Drive a T5 timing belt, 10 to 12 mm wide, from a servo motor's shaft. Lengths count from the motor's mounting face, forward.
- Torque 0.64 N m steady and 1.9 N m peak, both ways; the belt must pull 40 N steadily. At 3000 rpm it runs at 4.5 m/s or more. Also 147 N along the shaft.
- Shaft: 11 h6 from 5 to 30 mm. Two flats, 1 mm deep and 90° apart, run from 7 to 30 mm.
- Belt centre: 26.5 mm.
- Two steel guide flanges go on the pulley, 13 mm apart: bore 26.1 mm, 1 mm thick, 37.5 mm outside. They must not come loose.
- A mounting plate ends at 9 mm; it has a 50 mm opening. The pulley is fixed and released with the plate in place.
- A dust cap ends at 3.5 mm.
- Nothing beyond 39 mm.
- 10,000 a year.

Forty newtons from 0.64 N m allows a 16 mm pitch radius. Twenty T5 teeth give 15.9 mm, so 40.2 N and 5 m/s; one tooth more would miss the pull.

Toothed 6061 bar is extruded, so no teeth are cut. It is sawn, turned and reamed. The toothed part is 13 mm long and 31 mm across. On each side the teeth are turned away to a 26 mm boss, and the guide flange sits on it against the tooth ends. Four stakes, 0.7 mm deep, spread the boss's edge over each flange.

Behind, a 22 mm hub runs back to 5 mm through the plate's opening, so the bore grips the shaft over 25 mm. Two M4 set screws, 90° apart, press on the flats and hold in both directions. They lie at 13 mm, 4 mm ahead of the plate, where a key reaches them. They get thread lock, because the load reverses. Their hold against 147 N along the shaft has to be tested.

The part in CadQuery (millimetres):

```python
"""Pulley. z = 0 is its front end, 35.5 mm ahead of the motor's mounting face, and z runs back toward the motor."""

from math import hypot, radians, tan
import cadquery as cq

LEAD_IN = 0.5
END_D = 11
NECK_Z = -5
TEETH = 20
PULLEY_D = 31
TEETH_L = 13
GAP_W, GAP_DEPTH, GAP_FLANK = 3, 1.25, 25
PULLEY_Z, BOSS_D, BOSS_L = -35.5, 26, 2.5
PULLEY_L = NECK_Z - PULLEY_Z
PULLEY_HUB_D = 22
SET_SCREW_AT = 22.5
RIM_T = 1
STAKE_D, STAKE_DEPTH, STAKE_ANGLE = 2.6, 0.7, 72


def lean(height, angle):
    return height * tan(radians(angle))


def section(*corners):
    """Half a section (radius, z), revolved."""
    return cq.Workplane("XZ").polyline(corners).close().revolve(360, (0, 0, 0), (0, 1, 0))


def toothed_bar():
    r, mouth = PULLEY_D / 2, GAP_W / 2
    floor = mouth - lean(GAP_DEPTH, GAP_FLANK)
    gap = (
        cq.Workplane("XY")
        .polyline([(r + 1, -mouth - lean(1, GAP_FLANK)), (r + 1, mouth + lean(1, GAP_FLANK)), (r - GAP_DEPTH, floor), (r - GAP_DEPTH, -floor)])
        .close()
        .extrude(PULLEY_L)
        .edges("|Z and <X")
        .fillet(0.4)
        .val()
    )
    gaps = cq.Workplane("XY").polarArray(0, 0, 360, TEETH).eachpoint(lambda loc: gap.moved(loc))
    return (
        cq.Workplane("XY")
        .circle(r)
        .extrude(PULLEY_L)
        .cut(gaps)
        .edges("|Z")
        .filter(lambda e: hypot(e.Center().x, e.Center().y) > r - 0.01)
        .fillet(0.5)
    )


def pulley_blank():
    """The pulley before its flanges are staked on."""
    bore, boss, hub, back = END_D / 2, BOSS_D / 2, PULLEY_HUB_D / 2, BOSS_L + TEETH_L
    blank = toothed_bar().intersect(
        section((bore + LEAD_IN, 0), (boss - 0.3, 0), (boss, 0.3), (boss, BOSS_L), (PULLEY_D, BOSS_L), (PULLEY_D, back), (boss, back), (boss, back + BOSS_L - 0.3),
                (boss - 0.3, back + BOSS_L), (hub, back + BOSS_L), (hub, PULLEY_L - LEAD_IN), (hub - LEAD_IN, PULLEY_L), (bore + 0.2, PULLEY_L),
                (bore, PULLEY_L - 0.2), (bore, LEAD_IN))
    )
    for plane in ("YZ", "ZX"):
        blank = blank.cut(cq.Workplane(plane, origin=(0, 0, SET_SCREW_AT)).circle(4 / 2).extrude(PULLEY_D))
    return blank


pulley = pulley_blank()
# Four stakes on each side push the boss's edge over the flange
for face, way in ((0, 1), (2 * BOSS_L + TEETH_L, -1)):
    stakes = cq.Workplane("XY", origin=(0, 0, face + way * STAKE_DEPTH)).polarArray(BOSS_D / 2, STAKE_ANGLE, 360, 4)
    pulley = pulley.union(stakes.circle(STAKE_D / 2).extrude(way * (BOSS_L - RIM_T - STAKE_DEPTH)))
    pulley = pulley.cut(stakes.circle(STAKE_D / 2).extrude(-way * STAKE_DEPTH))

result = pulley
```
